- Upright of a welding robot's pedestal, between a 20 mm foot plate and a 24.5 mm top plate. The whole pedestal is 560 mm high.
- The robot's foot, 343 mm square, stands over the top plate.
- Foot bolts: M16 at ±202 mm from the middle both ways, with 30 mm washers that need to stay free.
- Cables enter at the middle of the rear side, 45 mm above the foot plate, through an M40 gland with 15 mm of thread and a 5 mm lock nut inside. They rise along the middle and must be free to twist.
- Load from the arm: 900 N m of tilt at rest, 3,528 N m in an emergency stop, 1,225 N m of twist. At rest, the column should move the arm's end, 2 m out, by less than 0.05 mm.
- 600 a year, indoors, painted.

Stiffness rules here, and a wide closed tube gives it cheaply while leaving the middle open for cables. I take square steel tube, 350 × 350 × 8 mm, sawn to 560 − 20 − 24.5 = 515.5 mm. It carries the robot's 343 mm foot almost wall on wall, and its sides stay 12 mm inside the washers of the foot bolts.

The section's second moment, with its rounded corners, is 2.10 × 10⁸ mm⁴. At rest the top tilts by 900,000 × 515.5 / (210,000 × 2.10 × 10⁸) = 0.00001 rad, or 0.02 mm at 2 m. The emergency stop makes only 3 MPa.

The 8 mm wall and the 5 mm lock nut together use 13 of the gland's 15 mm of thread. The gland's hole is 41 mm, cut with a core drill. S235 welds to both plates without preheating.

The part in CadQuery (millimetres):

```python
"""Pedestal column."""

import cadquery as cq

PEDESTAL_HEIGHT = 560
PEDESTAL = 350
PEDESTAL_WALL = 8
PEDESTAL_CORNER = 12
PEDESTAL_FOOT_T = 20
PEDESTAL_TOP_T = 24.5
COLUMN_LENGTH = PEDESTAL_HEIGHT - PEDESTAL_FOOT_T - PEDESTAL_TOP_T
DRESS_GLAND_THREAD = 40
DRESS_INLET_HEIGHT = 45


def square_tube(side, wall, corner, length):
    bore_side = side - 2 * wall
    bore = cq.Workplane("XY").rect(bore_side, bore_side).extrude(length).edges("|Z").fillet(corner - wall)
    return cq.Workplane("XY").rect(side, side).extrude(length).edges("|Z").fillet(corner).cut(bore)


column = square_tube(PEDESTAL, PEDESTAL_WALL, PEDESTAL_CORNER, COLUMN_LENGTH)

dress_inlet = (
    cq.Workplane("YZ", origin=(PEDESTAL / 2, 0, DRESS_INLET_HEIGHT))
    .circle((DRESS_GLAND_THREAD + 1) / 2)
    .extrude(-(PEDESTAL_WALL + 1))
)

result = column.cut(dress_inlet)
```
